When the operator locks the sliding ram of a vertical milling machine, an M12 screw pushes this piece against one flank of the ram's iron dovetail, and the other flank backs onto an iron gib. Measured from the screw's flat tip along its level axis, the flank is 22.0 mm away; it slopes at 55 degrees to the horizontal and recedes toward the top, and the piece goes in through the screw's thread and slides in its 10.2 mm core hole. Two of them together have to hold the ram against 1.8 kN along its travel without marking the sliding flank, dry and among iron dust, and we need 5,000 a year.

The clamp must grip hard, yet be the softer partner, because a dent in the flank would spoil the ram's slide. Brass does that, and it turns quickly from rod; only the slanted end needs a mill.

At a friction of 0.15 on both flanks, each clamp must press with 900 N / (2 x 0.15) = 3 kN. On a 10 mm rod that is 3,000 / 78.5 mm² = 38 MPa, which brass carries easily. The grip itself is still to be tested. The 10.0 mm diameter leaves 0.2 mm of play in the core hole, so the piece passes the thread and slides freely.

Its end is cut to the flank's slope: 22.0 mm long on the axis, about 25.5 at the top and 18.5 at the bottom. So the whole end bears instead of one edge, and the flank keeps the piece from turning with the screw.

The model, in CadQuery:

```python
"""Ram clamp, along z from the screw's tip; -x is up in the machine."""

from math import radians, tan
import cadquery as cq

WAY_ANGLE = 55
WAY_PLAY = 0.04
WAY_SLOPE = 1 / tan(radians(WAY_ANGLE))
RAM_WAY = 62
PLUNGER_HOLE = 10.2
RAM_LOCK_Z = -20


def way_half(root, height):
    return root + height * WAY_SLOPE


def slanted_end(length, half):
    """What is cut from a plunger, seen along y, to give its end the dovetail's slope."""
    return [(-half, length + half * WAY_SLOPE), (half, length - half * WAY_SLOPE), (half, length + 2 * half), (-half, length + 2 * half)]


RAM_LOCK_TIP = 98
RAM_CLAMP_L = RAM_LOCK_TIP - way_half(RAM_WAY, -RAM_LOCK_Z) - WAY_PLAY
length = RAM_CLAMP_L

end_cut = cq.Workplane("XZ").polyline(slanted_end(length, 7)).close().extrude(7, both=True)

result = (
    cq.Workplane("XY")
    .circle((PLUNGER_HOLE - 0.2) / 2)
    .extrude(round(length) + 5)
    .faces("<Z")
    .chamfer(0.5)
    .cut(end_cut)
)
```
